- Top of a small hood over two cord pulleys and their encoders, at the head of a test machine's mast.
- Below is an eight-sided head plate, 148.4 x 136.4 mm, its corners cut back 38.9 mm at 45°. The hood's skirt, of 1.21 mm sheet, hangs from the lid's edge and slips over that plate. It needs at least 0.5 mm of air all round, as drawn, to allow for bending, welding and coating.
- Two posts with M4 threads support the lid from below, on its centreline, 57 mm in front of and behind the middle.
- The pulleys' rims turn 1.5 mm below the lid, near the middle.
- Someone may press on it with 50 N.
- Visible, indoors, 150 a year.

The outline follows from the plate below. I add 0.6 mm of air and the skirt's 1.21 mm on every side, which gives an octagon of 152 x 140 mm with its corners cut back 40 mm. The lid sits on the skirt's upper edge, flush with its outside, so one weld seam closes the joint. Corners of 2 mm radius leave nothing sharp.

The pulleys set the stiffness. Between posts 114 mm apart, a 1.21 mm sheet under 50 N sags 50 x 114³ / (48 x 210,000 x 22.4) = 0.33 mm, well inside the 1.5 mm available. The welded skirt stiffens it further.

DC01 in the skirt's own thickness welds evenly with it. The blank is laser cut with two 4.5 mm holes for the M4 screws and tumbled to take off the burr. It stays flat and is powder coated with the finished hood.

CAD program (CadQuery, mm):

```python
"""Hood lid."""

import cadquery as cq

PANEL = 1.21
CLEAR = {3: 3.4, 4: 4.5, 5: 5.5, 6: 6.6, 8: 9, 10: 11, 12: 13.5}
SIDES = (-1, 1)
HOOD_W = 152
HOOD_D = 140
HOOD_FACET = 40
HOOD_POSTS_APART = 114

HOOD_HOLES = [(0, s * HOOD_POSTS_APART / 2) for s in SIDES]

result = (
    cq.Workplane("XY")
    .box(HOOD_W, HOOD_D, PANEL, centered=(True, True, False))
    .edges("|Z")
    .chamfer(HOOD_FACET)
    .edges("|Z")
    .fillet(2)
    .faces(">Z")
    .workplane(origin=(0, 0, PANEL))
    .pushPoints(HOOD_HOLES)
    .hole(CLEAR[4])
)
```
